The last link of a robot arm, ten a year: tools bolt to one end, and the last wrist joint holds the other.

The tool face is the datum and follows ISO 9409-1-50-4-M6: four M6 on a 50 mm circle, a 31.5 mm recess and a 6 mm dowel. The joint's hub has its shoulder 37.5 mm behind that face. Its spigot, 61.88 mm across, points 9 mm toward the tool, with six M3 radial threads evenly round it and a 3 mm dowel hole midway between two of them, all 4 mm from the shoulder. A rubber band 8.5 mm wide, seated on 70 mm diameter, covers those screws. Inside, find room for a voltage converter 25.4 mm square and 10.2 mm high, and in the side for a sealed M8 socket, with a flat collar 11 mm across, that feeds the tool. The joint's peak torque is 28 Nm. Juice and spray must not get in from the tool's side.

I treat it as a cup with a closed floor. The floor is 13 mm thick, and no hole goes through it. The M6 threads are 8 mm deep and their drill points stop about 1.5 mm short of the inside. The recess is 6 mm deep and leaves 7 mm in the middle. The 6 mm dowel hole is blind too.

It is turned from 6061, drilled to the standard and anodised with the fits masked. The face is 63 mm across, and 5 mm behind it the body widens to 75 mm.

At the joint, a 62 mm socket 9.5 mm deep takes the spigot, with the 70 mm rebate outside for the band. Six M3 screws share 28 Nm at about 150 N each. Between floor and socket is a room 60 mm across and 15 mm high for the converter. Its wall is 7.5 mm thick, enough thread for the M8 socket at 20 mm. On the bare round of the wall, the socket's flat collar would gape 0.4 mm at two sides and let juice in. So that hole has a flat seat round it, 12 mm across and 0.5 mm deep, which leaves 7 mm of thread.

The part in CadQuery (millimetres):

```python
"""Tool flange."""

import math
import cadquery as cq

FLANGE = 82
TOOL_FACE_D, TOOL_PCD, TOOL_RECESS = 63, 50, 31.5  # ISO 9409-1-50-4-M6

# The sizes of the arm joint
seat = -44.5  # where the next link's neck butts on the hub
spigot = 62
spigot_l = 9
rebate = 70  # under the band
m = 3  # screws
count = 6
band_l = spigot_l - 0.5
screw_ring = band_l / 2 - 0.25

CLEARANCE = 3.4
POINT = 0.3  # length of a drill's point, in diameters

TOOL_FLANGE_L, TOOL_FLOOR = FLANGE + seat, 13
TOOL_FLANGE_OUTLINE = [
    (0, 6),
    (TOOL_RECESS / 2, 6),
    (TOOL_RECESS / 2, 0.5),
    (TOOL_RECESS / 2 + 0.5, 0),
    (TOOL_FACE_D / 2, 0),
    (TOOL_FACE_D / 2, 5),
    (36.5, 5),
    (37.5, 6),
    (37.5, TOOL_FLANGE_L - band_l),
    (rebate / 2, TOOL_FLANGE_L - band_l),
    (rebate / 2, TOOL_FLANGE_L),
    (spigot / 2 + 0.3, TOOL_FLANGE_L),
    (spigot / 2, TOOL_FLANGE_L - 0.3),
    (spigot / 2, TOOL_FLANGE_L - spigot_l - 0.5),
    (30, TOOL_FLANGE_L - spigot_l - 0.5),
    (30, TOOL_FLOOR),
    (0, TOOL_FLOOR),
]
DOWEL_ANGLE = 45


def half_section(points):
    """A round piece, from (radius, z) corners."""
    return cq.Workplane("XZ").polyline(points).close().revolve(360, (0, 0), (0, 1))


piece = half_section(TOOL_FLANGE_OUTLINE)

# Threads are plain, at their major diameter.
tap = half_section([(0, -0.6), (3, -0.6), (3, 8), (2.5, 8), (2.5, 10), (0, 10 + POINT * 5)])
taps = (
    cq.Workplane("XY")
    .polarArray(TOOL_PCD / 2, 0, 360, 4)
    .eachpoint(lambda loc: tap.val().moved(loc))
)
piece = piece.cut(taps)

dowel = half_section([(0, -0.6), (3, -0.6), (3, 7), (0, 7 + POINT * 6)])
piece = piece.cut(
    dowel.translate((TOOL_PCD / 2, 0, 0)).rotate((0, 0, 0), (0, 0, 1), DOWEL_ANGLE)
)

# M8 socket; on the bare round, the socket's flat collar would gape
piece = piece.copyWorkplane(cq.Workplane("YZ", origin=(38, 0, 20))).cboreHole(8, 12, 1, 10)

# The radial screws and the dowel of the socket
seam_z = TOOL_FLANGE_L - screw_ring
for k in range(count):
    angle = math.radians(360 * (k + 0.5) / count)
    along = cq.Vector(math.cos(angle), math.sin(angle), 0)
    # the countersink starts 0.5 outside the rebate
    start = along * (rebate / 2 + 0.5) + cq.Vector(0, 0, seam_z)
    piece = piece.copyWorkplane(
        cq.Workplane(cq.Plane(origin=start, xDir=(0, 0, 1), normal=along))
    ).cskHole(CLEARANCE, 2 * (1.12 * m + 0.5), 90, 6)

piece = piece.copyWorkplane(
    cq.Workplane("YZ", origin=(rebate / 2 + 1, 0, seam_z))
).hole(3, 6)

result = piece
```
